Design the right side plate of a counter-top cup sealer. Its inner face is 99 mm from the centre plane. Positions are y/z in mm: back from the front, up from the counter.

- Slide rail, inside: M5 at 20/141, 86/146.5, 220/135; M5 stop screw 260.5/155.5; M6 ball plunger 240/155.5.
- Press platform: M5 at 127/282, 127/340.
- Upright: M5 at 185/230, 185/320. Its 3 mm sheet (y 170–173) passes outwards at z 183.5–211.5 and above 338.5.
- Front bar: M4 at 8/204.
- Film: crosses at y 20–150, z 183.
- Front cover: underside z 362.5, M3 at x/y 81/20, 64/50.
- Rear cover: inside y 315, roof underside z 500.8, M3 at x 87, z 70, 275, 480.
- Feet: top z 42, M5 at x 87.5, y 18, 295.
- Circuit board: four stand-offs, y 200 and 290, z 395 and 455.
- Earth: M4, 285/360. Sensor: M3, 15/315.

Pressing pulls platform and rail apart with 250 N. Yearly: 2,000.

One sheet can meet all these neighbours if its edges fold inwards to the feet and covers. I use 3 mm DC01 steel, laser cut, folded, tapped and powder coated. The threads are masked from the coat, and so is a 12 mm circle round the earth hole on the inner face: the earth terminal must sit on bare steel.

The foot flange is 21 mm wide, the rear flange 22 mm, and a 45 mm tab at the top reaches both cover screws. All bends have a 2 mm inside radius. Slots 3 mm wide beside the tab keep its bend from tearing the plate.

The load is small for this section. The thickness serves the threads: 3 mm gives an M5 screw nearly four pitches, so the stop screw and the feet hold in the sheet itself.

The film window is 142 × 18 mm with 4 mm corners. It leaves 6 mm beside the web and about 9 mm above and below it. Two slots let the upright's ears through. Behind the upright the plate rises as a tower to the rear cover's roof. The stand-offs press into plain 4.2 mm holes.

The model, in CadQuery:

```python
"""Right wall."""

import math

import cadquery as cq

UP = (0, 0, 1)
DOWN = (0, 0, -1)
BACK = (0, 1, 0)
LEFT = (-1, 0, 0)
CLEAR = {3: 3.4, 4: 4.5, 5: 5.5, 6: 6.6}
PLATE, BEND, SKIN, TAB = 3, 2, 1.5, 22
CORNER = PLATE + BEND
HALF, FOOT_H, BODY_TOP, TOWER_TOP = 102, 42, 364, 502
DEPTH, UPRIGHT_Y, REAR_T = 315, 170, 1.2
INNER, UPRIGHT_BACK, LID_Z = HALF - PLATE, UPRIGHT_Y + PLATE, BODY_TOP - SKIN
FOOT_X = 87.5
FOOT_YS = (18, 295)
BAR_Y = 8
BAR_Z = 204
TOP_SCREWS = ((81, 20), (64, 50))
UPRIGHT_SCREWS, EAR_H = ((185, 230), (185, 320)), 28
PLATFORM_SCREWS = ((127, 282), (127, 340))
REAR_SCREW_X, REAR_SCREW_ZS = 87, (70, 275, 480)
TRAY_Z = 154
TRAY_MID = TRAY_Z + PLATE / 2
TRAY_BACK = 258
RAIL_T = 18
RAIL_X = INNER - RAIL_T
RAIL_SCREWS = ((20, 141), (86, 146.5), (220, 135))
STOP_AT = (TRAY_BACK + 2.5, TRAY_MID)  # a screw across each groove stops the tray going in
DETENT_Y = 240
DETENT_AT = (DETENT_Y, TRAY_MID)
FILM_W = 130
FLANGE_T = 3
GEAR_W = 8
WASHER_T = 1.5
FILM_PLAY = 1.5  # each side of the web on the waste reel
GEAR_BACK = UPRIGHT_Y - 6 - WASHER_T  # behind it a thin nut and a washer
FILM_BACK = GEAR_BACK - GEAR_W - FLANGE_T - FILM_PLAY
FILM_FRONT = FILM_BACK - FILM_W
TOP_ROD = (116, 354.5)
ROLLER_AT = (115, 192)
SENSOR_Y = 15
SENSOR_SCREW_Z = 315
BOARD_Y = 245
BOARD_Z = 425
BOARD_HOLES = [(x, y) for x in (-45, 45) for y in (-30, 30)]
EARTH_Y = 285
EARTH_Z = 360

BOARD_POSTS = [(BOARD_Y - x, BOARD_Z + y) for x, y in BOARD_HOLES]


def rect(u0, u1, v0, v1, r=0):
    """A cutter for a rectangular opening in the sheet."""
    block = (
        cq.Workplane("YZ", origin=(INNER, (u0 + u1) / 2, (v0 + v1) / 2))
        .rect(u1 - u0, v1 - v0)
        .extrude(PLATE)
    )
    return block.edges("|X").fillet(r) if r else block


def circles(d, points):
    """A cutter for round holes in the sheet."""
    return cq.Workplane("YZ", origin=(INNER, 0, 0)).pushPoints(points).circle(d / 2).extrude(PLATE)


def flange(at, out, up, width, height, t=PLATE, r=BEND, corner=3):
    """A square bend that starts at a point of the sheet's inner face, and its leg to an outside height."""
    s = math.sqrt(0.5)
    normal = cq.Vector(*out).cross(cq.Vector(*up))
    return (
        cq.Workplane(cq.Plane(origin=at, xDir=out, normal=normal))
        .moveTo(0, -t)
        .threePointArc(((r + t) * s, r - (r + t) * s), (r + t, r))
        .lineTo(r + t, height - t)
        .lineTo(r, height - t)
        .lineTo(r, r)
        .threePointArc((r * s, r - r * s), (0, 0))
        .close()
        .extrude(width / 2, both=True)
        .faces(cq.selectors.DirectionMinMaxSelector(cq.Vector(*up), True))
        .edges(cq.selectors.ParallelDirSelector(cq.Vector(*out)))
        .fillet(corner)
    )


board_side = True

bottom, back, tab_z = FOOT_H + CORNER, DEPTH - CORNER, LID_Z - CORNER
wall = (
    cq.Workplane("YZ", origin=(INNER, 0, 0))
    .polyline([
        (0, bottom),
        (back, bottom),
        (back, TOWER_TOP - REAR_T),
        (UPRIGHT_BACK, TOWER_TOP - REAR_T),
        (UPRIGHT_BACK, BODY_TOP),
        (0, BODY_TOP),
    ])
    .close()
    .extrude(PLATE)
    .edges("|X").edges("<Y").edges(">Z")
    .fillet(3)
)

wall = wall.cut(rect(10, 60, tab_z, BODY_TOP))
for y in (7, 60):  # bend reliefs
    wall = wall.cut(rect(y, y + PLATE, tab_z - 3, BODY_TOP + 2, 1.4))
# slots for the upright's ears
wall = wall.cut(rect(UPRIGHT_Y - 0.5, UPRIGHT_BACK, TOP_ROD[1] + 11.5 - EAR_H, BODY_TOP))
wall = wall.cut(rect(UPRIGHT_Y - 0.5, UPRIGHT_BACK + 0.5, ROLLER_AT[1] - 9, ROLLER_AT[1] - 8 + EAR_H))
wall = wall.cut(rect(FILM_FRONT - 6, FILM_BACK + 6, 174, 192, 4))  # film window
wall = (
    wall.cut(circles(CLEAR[4], [(BAR_Y, BAR_Z)]))
    .cut(circles(CLEAR[5], RAIL_SCREWS + UPRIGHT_SCREWS + PLATFORM_SCREWS))
    .cut(circles(5, [STOP_AT]))
    .cut(circles(6, [DETENT_AT]))
)
if board_side:
    wall = (
        wall.cut(circles(4.2, BOARD_POSTS))
        .cut(circles(4, [(EARTH_Y, EARTH_Z)]))
        .cut(circles(3, [(SENSOR_Y, SENSOR_SCREW_Z)]))
    )

wall = (
    wall.union(flange((INNER, (back - 5) / 2, bottom), DOWN, LEFT, back - 5, HALF - RAIL_X, corner=2))
    .union(flange((INNER, back, 275), BACK, LEFT, 444, TAB))
    .union(flange((INNER, 35, tab_z), UP, LEFT, 50, 45))
)

foot_holes = (
    cq.Workplane("XY", origin=(0, 0, FOOT_H))
    .pushPoints([(FOOT_X, y) for y in FOOT_YS])
    .circle(5 / 2)
    .extrude(PLATE)
)
rear_holes = (
    cq.Workplane("XZ", origin=(0, DEPTH, 0))
    .pushPoints([(REAR_SCREW_X, z) for z in REAR_SCREW_ZS])
    .circle(3 / 2)
    .extrude(PLATE)
)
top_holes = (
    cq.Workplane("XY", origin=(0, 0, LID_Z))
    .pushPoints(TOP_SCREWS)
    .circle(3 / 2)
    .extrude(-PLATE)
)

result = wall.cut(foot_holes).cut(rear_holes).cut(top_holes)
```
